The lower jaw of a 68 g toy snake closes the head from below and carries its gearbox and cell (x from the snout, y from the middle, z from the floor, mm; 200,000 a year). The 1.2 mm thick skull meets it on a seam with half widths of 1.8 at x 0, z 21.3; 15.5 at x 13, z 16.5; 20 at x 31, z 11; and 12 at the rear, x 57.5, z 11.6, and has pilots for 1.7 x 10 screws in line with the gearbox's four feet, which are 3.8 across, end 0.8 below their ears, and stand at x 8.3, y ±6.7 (ears at z 20.2) and x 45, y ±11.5 (z 11). It must also clear two 22 x 4 wheels at x 28.5, y ±13.4, z 11, hold a 15 x 15 x 6.5 pouch cell from x 34.4 at z 6.6 on 0.6 foam, which may swell 0.7, behind gears that reach x 32.8, clear the protection board at the cell's rear (2 x 13.5 x 3.6, from x 49.4 and z 9.1), show a 3 mm lamp at x 13.3, y -5.5, take the neck's 3 mm pivot peg at x 54.5 with ±20° of swing, and survive falls of 0.8 m.

The jaw has to locate everything in the head and take falls, so it is one ABS injection moulding with 1.2 mm walls. The cavity forms the outside, the wheel slots and the screw wells.

Four bosses receive the gearbox's feet in 4 mm sockets 0.8 mm deep. Below each socket a 1.4 mm floor carries the screw head, so one screw clamps jaw, gearbox and skull together.

The wheel slots are 24 mm long, which leaves 1 mm before and behind each tyre. A 1 mm bulkhead at x 33.2 to 34.2 keeps the gears off the soft cell. It rises to z 13.8, the top of the swollen pouch; low fences and two rear stops hold the cell in place.

Six small tabs along the seam rise inside the skull and centre it, with sloped outer faces as a lead-in. The lamp sits in a 3.2 mm hole through its own boss. The rear edge is cut back toward the sides, so that it stops the neck at 20°.

CAD program (FreeCAD, mm):

```python
"""Head belly."""

import math

import FreeCAD as App
import Part
from FreeCAD import Vector

WALL = 1.2  # head shells
DRAFT = 0.7
SLIP = 0.2  # round a peg or in a pocket that only locates
SPIGOT = 0.8  # a boss or an ear reaches this far into the boss under it
CLEAR_D = 1.9
WELL_D = 3.8
BOSS_D, WELL_BOSS_D, WELL_FLOOR = 3.8, 5.9, 1.4
HEAD = [(0, 1.8, 21.3, 1.2, 23.0, 23.3, 50, 35, 20.1),
        (0.8, 4.4, 21.1, 2.6, 26.0, 26.7, 52, 30, 18.9),
        (2.3, 6.9, 20.7, 3.6, 29.1, 29.7, 60, 22, 17.5),
        (4, 9.0, 20.1, 4.4, 31.4, 31.9, 68, 12, 16.3),
        (7, 11.8, 19.0, 6.8, 31.9, 32.6, 70, 12, 14.5),
        (13, 15.5, 16.5, 10.4, 31.5, 33.0, 72, 14, 11.0),
        (18, 17.9, 14.3, 13.0, 30.5, 33.1, 72, 22, 8.4),
        (24, 19.5, 12.1, 13.7, 28.4, 33.0, 60, 37, 5.8),
        (31, 20.0, 11.0, 13.3, 27.3, 32.5, 45, 44, 4.4),
        (38, 19.2, 10.8, 12.6, 26.1, 30.6, 43, 43, 4.4),
        (44, 17.2, 11.0, 11.0, 24.3, 28.2, 42, 42, 4.4),
        (49, 14.4, 11.3, 9.0, 22.2, 25.6, 44, 44, 4.4),
        (53, 12.4, 11.5, 7.6, 21.1, 24.3, 46, 46, 4.4),
        (60, 11.9, 11.6, 7.2, 20.8, 24.0, 46, 46, 4.4)]
SNOUT_RUN = [(0, 0), (3.6, 0.8), (7, 2.3), (10, 4), (13.6, 7), (20.5, 13), (26, 18), (68, 60)]  # length along the skin, x
GROOVE_W, GROOVE_DEEP = 0.45, 0.2
PANEL_X, PANEL_Y = (41.2, 51.8), 8.4  # the seam round the rear of the jaw's smooth panel
SEAM_TABS, SEAM_TAB, TAB_PLAY = (12.5, 31, 49.8), (1, 1.4, 1.4), 0.1  # x; thick, wide, high: on the jaw, they centre the skull
FRONT_SCREWS = [(8.3, -6.7), (8.3, 6.7)]
REAR_SCREWS = [(45, -11.5), (45, 11.5)]
SLOT_L, SLOT_Y, SLOT_TOP = 24, (9.3, 16), 14
LAMP_AT, LAMP_SEAT = (13.3, -5.5), 16
LED_D = 3
BODY = [(50, 11.7, 4.6, 11, 23.8), (70, 11.7, 4.3, 11, 23.7), (89, 12, 3.7, 11, 23.5), (112, 12.8, 2.8, 9.4, 23.3),
        (140, 13.6, 2.2, 8.6, 23.2), (156, 13.8, 2.2, 8.4, 23.2), (245, 13.8, 2.2, 8.4, 23.2), (277, 12.7, 2.2, 8, 21.5),
        (307, 11.1, 2.3, 7.8, 19.9), (334, 9.4, 2.6, 7.6, 18.4), (352, 7.8, 3, 7.6, 16.2), (365, 6.2, 4.2, 8.4, 14.8),
        (379, 5, 7.4, 11.2, 16.2), (388, 4, 11, 14.3, 18.4), (391, 3, 13.1, 15.5, 18.6), (392.5, 1.2, 15.1, 16.1, 17.4)]
NECK_PIVOT = 54.5
HEAD_SWING = 20  # each way from straight: the head on the neck
EDGE, GAP = 3, 0.2  # from a pivot to the end of its ring; between two rings on the centre line
PEG_HOLE_D = 3.2
SCALE_HIGH = 0.16
FINE = 4  # points of the skin on one scale
WHEEL_X = 28.5
WHEEL_D = 22
MODULE = 0.4
AXLE_TEETH = 20
PINION_TEETH = 12
WORM_WHEEL_TEETH = 24
TRAIN_ANGLE = 30  # the line of the three shafts rises toward the snout
WORM_PITCH_D = 4.8
BOX_PLATE = 1.2
REAR_EAR_Z = 11
AXLE = (WHEEL_X, WHEEL_D / 2)
TRAIN_WAY = (-math.cos(math.radians(TRAIN_ANGLE)), math.sin(math.radians(TRAIN_ANGLE)))
IDLER = tuple(a + w * MODULE * (AXLE_TEETH + PINION_TEETH) / 2 for a, w in zip(AXLE, TRAIN_WAY))
DECK = IDLER[1] + (MODULE * WORM_WHEEL_TEETH + WORM_PITCH_D) / 2  # motor axes and the gearbox's joint face
CELL, CELL_BOARD, CELL_X, CELL_PAD, TAPE = (17, 15, 6.5), (2, 13.5, 3.6), 34.4, 6, (11, 8, 0.6)  # pouch cell 651515 in front of its protection board
CELL_WALL, CELL_FOOT, CELL_FENCE, CELL_SWELL = 1, 5.3, 8.8, 0.7  # its pocket: wall, heights of root and fence, room above
FENCE_TO = 41
CELL_STOP_Y = (3.5, 7)
POUCH_L = CELL[0] - CELL_BOARD[0]
TAPE_X, CELL_TOP = CELL_X + POUCH_L / 2, CELL_PAD + TAPE[2] + CELL[2]
SLOPE = math.tan(math.radians(DRAFT))
FAR = 30  # beyond any one piece


def between(rows, x):
    """The row at x, on smooth curves that pass through the given rows and never overshoot them."""
    k = min(max(sum(r[0] <= x for r in rows) - 1, 0), len(rows) - 2)
    rate = lambda i: [(b - a) / (rows[i + 1][0] - rows[i][0]) for a, b in zip(rows[i], rows[i + 1])]
    slope = lambda i: [2 * p * q / (p + q) if p * q > 0 else 0 for p, q in zip(rate(max(i - 1, 0)), rate(min(i, len(rows) - 2)))]
    h = rows[k + 1][0] - rows[k][0]
    t = (x - rows[k][0]) / h
    return [(1 + 2 * t) * (1 - t) ** 2 * a + t * (1 - t) ** 2 * h * p + t * t * (3 - 2 * t) * b + t * t * (t - 1) * h * q
            for a, b, p, q in zip(rows[k], rows[k + 1], slope(k), slope(k + 1))]


def steps(a, b, count):
    return [a + (b - a) * k / count for k in range(count + 1)]


def fade(value, none, full):
    return min(max((value - none) / (full - none), 0), 1)


def bow(start, end, leave, arrive, reach, count):
    """Evenly spaced points of a curve that leaves start and arrives at end at these angles."""
    out = lambda p, angle, far: (p[0] + far * math.cos(math.radians(angle)), p[1] + far * math.sin(math.radians(angle)))
    poles = [start, out(start, leave, reach[0]), out(end, arrive, -reach[1]), end]
    at = lambda t: [sum(math.comb(3, i) * t ** i * (1 - t) ** (3 - i) * p[c] for i, p in enumerate(poles)) for c in (0, 1)]
    run = [(0, 0)]
    for t in steps(0, 1, 16)[1:]:
        run.append((run[-1][0] + math.dist(at(run[-1][1]), at(t)), t))
    return [at(between(run, s)[1]) for s in steps(0, run[-1][0], count)]


def across(x, half):
    """A half section from the right rim to the centre line, completed to the left rim."""
    return [Vector(x, y, z) for y, z in half] + [Vector(x, -y, z) for y, z in half[-2::-1]]


def raised(grid, height):
    """The grid moved outward by height(row, column from the centre line, point, normal); its end rows stay plane."""
    out = []
    for i, row in enumerate(grid):
        ahead, behind, moved = grid[max(i - 1, 0)], grid[min(i + 1, len(grid) - 1)], []
        for j, p in enumerate(row):
            normal = (row[min(j + 1, len(row) - 1)] - row[max(j - 1, 0)]).cross(ahead[j] - behind[j]).normalize()
            moved.append(p + normal * height(i, abs(j - len(row) // 2), p, normal))
        out.append(moved if 0 < i < len(grid) - 1 else [Vector(moved[len(row) // 2].x, p.y, p.z) for p in moved])
    return out


def lofted(grid):
    """A solid through the rows of a grid and its flat seam.
    Grids of 6 k + 2 rows loft as cubic splines; some other counts ripple."""
    wires = []
    for row in grid:
        curve = Part.BSplineCurve()
        curve.interpolate(Points=row, Parameters=[float(k) for k in range(len(row))])
        wires.append(Part.Wire([curve.toShape(), Part.makeLine(row[-1], row[0])]))
    return Part.makeLoft(wires, True, False, False, 8)


def scales(i, j, normal):
    """Diamond scales, which die out where the wall gets too steep to leave the mould."""
    wave = abs(math.cos(2 * math.pi * i / FINE) - math.cos(2 * math.pi * j / FINE)) / 2
    return SCALE_HIGH * (wave - 0.5) * fade(abs(normal.z), 0.1, 0.35)


def pillars(points, d, tip, root):
    """Drafted round posts or holes along z, d across at the tip and wider at the root."""
    high = abs(root - tip)
    way = Vector(0, 0, 1 if tip > root else -1)
    return [Part.makeCone(d / 2 + SLOPE * high, d / 2, high, Vector(x, y, root), way) for x, y in points]


def rectangle(x0, x1, y0, y1, z, corner=0):
    if not corner:
        return Part.makePolygon([Vector(x0, y0, z), Vector(x1, y0, z), Vector(x1, y1, z), Vector(x0, y1, z), Vector(x0, y0, z)])
    centres = [(x1 - corner, y1 - corner), (x0 + corner, y1 - corner), (x0 + corner, y0 + corner), (x1 - corner, y0 + corner)]
    arcs = [Part.ArcOfCircle(Part.Circle(Vector(x, y, z), Vector(0, 0, 1), corner), k * math.pi / 2, (k + 1) * math.pi / 2)
            for k, (x, y) in enumerate(centres)]
    edges = []
    for arc, following in zip(arcs, arcs[1:] + arcs[:1]):
        edges += [arc.toShape(), Part.makeLine(arc.EndPoint, following.StartPoint)]
    return Part.Wire(edges)


def block(x0, x1, y0, y1, tip, root, corner=0):
    """A drafted rib or pocket along z, of these sizes at the tip and wider at the root."""
    (x0, x1), (y0, y1) = sorted((x0, x1)), sorted((y0, y1))
    more = SLOPE * abs(root - tip)
    return Part.makeLoft([rectangle(x0, x1, y0, y1, tip, corner),
                          rectangle(x0 - more, x1 + more, y0 - more, y1 + more, root, corner + more if corner else 0)], True, True)


def pocket(at, length, width, tip, root, corner=0):
    return block(at[0] - length / 2, at[0] + length / 2, at[1] - width / 2, at[1] + width / 2, tip, root, corner)


def panel_groove():
    """A narrow round-ended strip along the seam of the panel."""
    (front, rear), y, r = PANEL_X, PANEL_Y, GROOVE_W / 2
    d = r * math.sqrt(0.5)
    line = lambda a, b: Part.makeLine(Vector(*a), Vector(*b))
    arc = lambda a, b, c: Part.Arc(Vector(*a), Vector(*b), Vector(*c)).toShape()
    strip = Part.Wire([
        line((front, -y - r, 0), (rear, -y - r, 0)),
        arc((rear, -y - r, 0), (rear + d, -y - d, 0), (rear + r, -y, 0)),
        line((rear + r, -y, 0), (rear + r, y, 0)),
        arc((rear + r, y, 0), (rear + d, y + d, 0), (rear, y + r, 0)),
        line((rear, y + r, 0), (front, y + r, 0)),
        arc((front, y + r, 0), (front - r, y, 0), (front, y - r, 0)),
        line((front, y - r, 0), (rear - r, y - r, 0)),
        line((rear - r, y - r, 0), (rear - r, -y + r, 0)),
        line((rear - r, -y + r, 0), (front, -y + r, 0)),
        arc((front, -y + r, 0), (front - r, -y, 0), (front, -y - r, 0))])
    return Part.Face(strip).extrude(Vector(0, 0, CELL_FENCE))


def sweep_back(station):
    """How far the ends of two rings are cut back, so that they meet at full swing."""
    return math.tan((math.radians(HEAD_SWING) - GAP / between(BODY, station)[1]) / 2)


def between_ends(front, rear, sweep, widest):
    """What lies between a straight front end and a swept rear end, drafted away from the widest line."""
    wide, wires = FAR * 0.7, []
    for rise in (-FAR, 0, FAR):
        x0, x1, z = front + SLOPE * abs(rise), rear - SLOPE * abs(rise), widest + rise
        points = [Vector(x0, -wide, z), Vector(x1 + sweep * wide, -wide, z), Vector(x1, 0, z),
                  Vector(x1 + sweep * wide, wide, z), Vector(x0, wide, z)]
        wires.append(Part.makePolygon(points + points[:1]))
    return Part.makeLoft(wires, True, True)


NECK_SEAM = between(BODY, NECK_PIVOT)[3]


def screw_wells(points, top):
    """Sunk from the outside to a floor below top, with the screw's clearance hole."""
    return pillars(points, WELL_D - 0.1, top - WELL_FLOOR, 0) + [
        Part.makeCylinder(CLEAR_D / 2, 4, Vector(x, y, top - 2)) for x, y in points]


def head_row(x, count):
    """Jaw: count points from seam to chin."""
    _, half, seam, *_, chin = between(HEAD, x)
    full = 0.72 + 0.2 * fade(x, 14, 30) - 0.12 * fade(x, 44, 54)
    return across(x, bow((half, seam), (0, chin), -96, 180, (full * (seam - chin), (0.55 + 0.15 * fade(x, 14, 30)) * half), count))


def head_skin():
    """The outside of the jaw, with scales."""
    flank, rows = 24, 85
    grid = [head_row(between(SNOUT_RUN, s)[1], flank) for s in steps(0, SNOUT_RUN[-1][0], rows)]
    rim = len(grid[0]) // 2

    def jaw(i, j, p, n):
        return scales(i, j, n) * fade(p.x, 2, 5) * max(fade(abs(p.y), SLOT_Y[0] - 1, SLOT_Y[0] + 1), fade(p.x, 13, 10))

    return lofted(raised(grid, lambda i, j, p, n: 0 if j == rim or i in (0, rows) else jaw(i, j, p, n)))


def head_room(inset=WALL):
    """The inside, carried on past the seam."""
    grid = [head_row(between(SNOUT_RUN, s)[1], 9) for s in steps(2.5, SNOUT_RUN[-1][0] + 4, 31)]
    past = Vector(0, 0, 1.6)
    return lofted([[row[0] + past, *row, row[-1] + past] for row in raised(grid, lambda i, j, p, n: -inset)])


def head_half():
    half = head_skin().common(between_ends(-FAR, NECK_PIVOT + EDGE, -sweep_back(NECK_PIVOT), NECK_SEAM + 1))
    half = half.cut(head_room())
    return half.cut(Part.makeCylinder(PEG_HOLE_D / 2, FAR, Vector(NECK_PIVOT, 0, 0)))


FRONT_EAR = (DECK - BOX_PLATE, DECK + BOX_PLATE)  # frame and cover lie between the front bosses
REAR_EAR = (REAR_EAR_Z, REAR_EAR_Z + 2 * BOX_PLATE)
EAR_SEATS = [(FRONT_SCREWS, FRONT_EAR[0] - SPIGOT), (REAR_SCREWS, REAR_EAR[0] - SPIGOT)]  # the frame's four spigots stand in the jaw's bosses


def wheel_slots():
    return [pocket((WHEEL_X, s * sum(SLOT_Y) / 2), SLOT_L, SLOT_Y[1] - SLOT_Y[0], SLOT_TOP, 0, 0.6) for s in (1, -1)]


def seam_tabs():
    """Ribs on the jaw's wall that rise inside the skull's; their outer edges slope, as a lead-in."""
    thick, wide, high = SEAM_TAB
    edge = WALL + TAB_PLAY
    tab = block(0, edge + wide, -thick / 2, thick / 2, high, -4 * high)
    outer = [(-1, -0.4), (edge, -0.4), (edge + 0.05, high / 2), (edge + 0.4, high + 0.1), (-1, high + 0.1), (-1, -0.4)]
    profile = Part.Face(Part.makePolygon([Vector(x, -thick, z) for x, z in outer]))
    tab = tab.cut(profile.extrude(Vector(0, 2 * thick, 0)))
    tabs = []
    for x in SEAM_TABS:
        _, half, seam = between(HEAD, x)[:3]
        flare = math.degrees(math.atan(between(HEAD, x + 0.5)[1] - between(HEAD, x - 0.5)[1]))
        for s in (1, -1):
            place = App.Placement(Vector(x, s * half, seam), App.Rotation(Vector(0, 0, 1), s * (flare - 90)))
            tabs.append(tab.transformed(place.toMatrix()))
    return tabs


def cell_pocket():
    """A bulkhead between cell and gears, a fence at each side, and two stops behind the pouch."""
    front, side, rear = CELL_X - SLIP, CELL[1] / 2 + SLIP, CELL_X + POUCH_L + SLIP
    walls = [block(front - CELL_WALL, front, -side - CELL_WALL - 0.1, side + CELL_WALL + 0.1, CELL_TOP + CELL_SWELL, CELL_FOOT)]
    for s in (1, -1):
        walls.append(block(front - CELL_WALL / 2, FENCE_TO, s * side, s * (side + CELL_WALL), CELL_FENCE, CELL_FOOT))
        walls.append(block(rear, rear + CELL_WALL, s * CELL_STOP_Y[0], s * CELL_STOP_Y[1], CELL_FENCE, CELL_FOOT))
    return walls[0].multiFuse(walls[1:]).removeSplitter()


reach = head_room(WALL / 2).fuse(
    Part.makeBox(10, 19.6, 5.2, Vector(FRONT_SCREWS[0][0] - 5, -9.8, FRONT_EAR[0] - 2.6)))

inside = pillars(FRONT_SCREWS, WELL_BOSS_D, FRONT_EAR[0], 0)
inside += pillars(REAR_SCREWS, WELL_BOSS_D, REAR_EAR[0], 0)
inside += pillars([LAMP_AT], LED_D + 2, LAMP_SEAT, 0)
inside.append(pocket((TAPE_X, 0), TAPE[0] + 1, TAPE[1] + 1, CELL_PAD, 0))
inside += seam_tabs()
inside = inside[0].multiFuse(inside[1:]).common(reach)

seam = panel_groove().cut(head_room(GROOVE_DEEP))

jaw = head_half().cut(seam)
jaw = jaw.fuse(inside)
jaw = jaw.fuse(cell_pocket())
jaw = jaw.cut(wheel_slots())
for points, seat in EAR_SEATS:
    jaw = jaw.cut(pillars(points, BOSS_D + SLIP, seat, seat + 2 * SPIGOT))
    jaw = jaw.cut(screw_wells(points, seat))
jaw = jaw.cut(Part.makeCylinder(LED_D / 2 + 0.1, LAMP_SEAT, Vector(*LAMP_AT, 1)))

result = jaw.removeSplitter()
Part.show(result)
```
